Turning one knob must draw two overlapping straps together behind the head, and the pinion that does so also carries the ratchet's spring. Heights run from the floor it stands on, which has a 3.2 mm axle 3.4 mm tall: the straps lie from 0.2 to 3.4 mm, with one rack above and one below the axis, 6.28 mm pitch, 30° flanks, tips 4.5 mm and roots 8.1 mm from the axis; a ring with a 9.6 mm bore lies from 3.6 to 4.6 mm and must hold the pinion in, a spring with a 7 mm square hole from 4.7 to 8.2 mm, and the knob's square socket, widened so that the knob turns 16° on the shaft before it drives it, from 8.3 to 17.3 mm, followed by a 4.7 mm round bearing up to 19.3 mm. A 2.2 x 8 mm screw with a washer keeps the knob on but free to turn; the straps pull with 70 N each, and 100,000 pinions are made a year.

The pinion runs dry on its axle and against the racks, so it is moulded in acetal, in a straight pull. Six teeth at 6.28 mm pitch give a pitch radius of 6 mm, between the racks' tips and roots. The stub teeth reach 7.8 mm and start at 4.2 mm, 0.3 mm clear at each end. They are tall enough to mesh with both straps, and too wide to pass the ring's bore.

A 7 mm square shaft drives the spring and takes the knob. The load is 2 x 70 x 6 = 840 N·mm, about 12 MPa in torsion. The shaft ends in a 4.4 mm round pivot, 0.1 mm taller than the knob's bearing, so the washer clamps the shaft and not the knob. Its pilot hole is 1.75 mm.

A 3.5 mm bore runs on the axle. The gate sits in a pocket 0.6 mm deep, so its stub cannot rub on the floor.

The model, in CadQuery:

```python
"""Pinion. Involute teeth under a square shaft for spring and knob; z runs from the centre of the straps' curve."""

from math import acos, cos, degrees, pi, radians, sin, tan
import cadquery as cq

DRAFT = 0.6
PLAY = 0.2
STRAP_T = 1.5
NAPE_R = 75
INNER_R, OUTER_R = NAPE_R - PLAY / 2 - STRAP_T, NAPE_R + PLAY / 2  # hollow faces of the two straps
MODULE = 2
TEETH = 6
PRESSURE_ANGLE = 30
PITCH_R = MODULE * TEETH / 2
PINION_R = 7.8
ROOT_R = 4.2
GATE_Y, GATE_POCKET_D, GATE_POCKET_H = 3.6, 2.2, 0.6  # the pinion's gate is sunk below the face that runs on the floor
FLOOR_R, ROOF_R = INNER_R - PLAY, OUTER_R + STRAP_T + PLAY  # the straps' channel
SCREW_L = 8
PILOT_D = 1.75
AXLE_D = 3.2
SQUARE, SQUARE_R, SQUARE_END, PIVOT_D, WELL_FLOOR = 7, 1, 90.5, 4.4, 92.5  # the pinion's shaft, on whose round end the knob turns
SHAFT_END = WELL_FLOOR + PLAY / 2
RING_T = 4.7
RING_SEAT = ROOF_R + RING_T


def polar(radius, angle):
    return radius * cos(radians(angle)), radius * sin(radians(angle))


base_r, foot, shoulder = PITCH_R * cos(radians(PRESSURE_ANGLE)), FLOOR_R + PLAY / 2, ROOF_R - PLAY / 2


def roll(radius):
    return tan(acos(base_r / radius)) - acos(base_r / radius)


half = pi / 2 / TEETH + roll(PITCH_R)
left, right = [
    [polar(r, side * degrees(half - roll(r))) for r in (base_r, (base_r + PINION_R) / 2, PINION_R)]
    for side in (1, -1)
]
foot_plane = cq.Workplane("XY", origin=(0, 0, foot))
shoulder_plane = cq.Workplane("XY", origin=(0, 0, shoulder))
end_plane = cq.Workplane("XY", origin=(0, 0, SHAFT_END))

tooth = (
    foot_plane.moveTo(0, left[0][1])
    .lineTo(*left[0])
    .threePointArc(left[1], left[2])
    .lineTo(*right[2])
    .threePointArc(right[1], right[0])
    .lineTo(0, right[0][1])
    .close()
    .extrude(shoulder - foot)
)
pinion = foot_plane.circle(ROOT_R).extrude(shoulder - foot)
for i in range(TEETH):
    pinion = pinion.union(tooth.rotate((0, 0, 0), (0, 0, 1), 90 + i * 360 / TEETH))

square = cq.Sketch().rect(SQUARE, SQUARE).vertices().fillet(SQUARE_R)
shaft = shoulder_plane.placeSketch(square).extrude(SQUARE_END - PLAY - shoulder, taper=DRAFT)
pivot_l = SHAFT_END - shoulder
pivot = shoulder_plane.circle(PIVOT_D / 2 + pivot_l * tan(radians(DRAFT))).extrude(pivot_l, taper=DRAFT)
pinion = pinion.union(shaft.union(pivot))

# The bore runs on the floor's axle; the pilot hole takes the knob's screw
bore = foot_plane.circle((AXLE_D + 1.5 * PLAY) / 2).extrude(RING_SEAT - foot, taper=DRAFT)
pilot = end_plane.circle(PILOT_D / 2).extrude(-(SCREW_L + 1))
gate = foot_plane.center(0, GATE_Y).circle(GATE_POCKET_D / 2).extrude(GATE_POCKET_H)

result = pinion.cut(bore).cut(pilot).cut(gate)
```
